Two tapered roller bearings, 35 x 62 x 18 mm, sit back to back on a 35 mm gearbox shaft, and this part sets the distance between their inner rings. Their outer rings bear on a housing rib 4 mm wide; press fits widen each bearing by about 0.045 mm, and the pair should end up squeezed by 0.02 mm. The inner rings' facing ends are 43 mm across. A nut clamps rings and part together; allow 5 kN through it. It runs in oil, and 4,000 are needed a year. Bearing widths vary by more than the squeeze.

The width follows from the stack: 4 + 2 x 0.045 - 0.02 = 4.07 mm. That holds only for bearings of nominal width. Since they vary by more than the 0.02 mm wanted, each spacer is ground on both faces to suit the pair that has been measured in its own housing, whose rib varies too. Bearings of this size to normal tolerances may be 0.2 mm over in mounted width and their inner rings 0.12 mm under, so a pair can need 4.07 + 2 x (0.2 + 0.12) = 4.71 mm. A blank of 4.07 mm would then be 0.64 mm too narrow. It is therefore parted 5 mm wide, which leaves 0.29 mm even for that pair, for grinding and for the rib's own tolerance. The program draws the ring as ground for a nominal pair, 4.07 mm wide.

A plain ring is enough. The bore of 35.5 mm slides over the shaft without touching its seat, and the outside of 42 mm stays within the 43 mm ends of the bearing rings, clear of rollers and cage. At the chamfered end about 320 mm² is left to bear, so 5 kN gives 16 MPa.

C45 carries that without hardening. The ring is parted from tube, which leaves little to turn away, and is oiled after grinding. Its 0.3 mm chamfers are on one end only. They are cut 0.4 mm on the blank, and that end is ground by just 0.1 mm; the other end takes the rest. The edges there come off the grinder sharp, and are broken by 0.1 mm afterwards, so that no burr gets under a bearing ring or into the rollers.

The part in CadQuery (millimetres):

```python
"""Preload spacer."""

import cadquery as cq

FIT_GROWTH, PRELOAD = 0.045, 0.02  # what its two press fits widen a taper bearing by; the pair's squeeze, for about 1.5 kN
CUP_RIB_W = 4
SPACER_W = CUP_RIB_W + 2 * FIT_GROWTH - PRELOAD  # for bearings of nominal width; each spacer is ground to suit its own pair, from a blank 5 wide
CONE_SHOULDER_D = 42

SPACER_BORE = 35.5

spacer = (
    cq.Workplane("XY")
    .circle(CONE_SHOULDER_D / 2)
    .circle(SPACER_BORE / 2)
    .extrude(SPACER_W)
    .faces("<Z")
    .edges()
    .chamfer(0.1)  # the end at 0 takes most of the grinding; its edges are broken afterwards
    .faces(">Z")
    .edges()
    .chamfer(0.3)
)

result = spacer
```
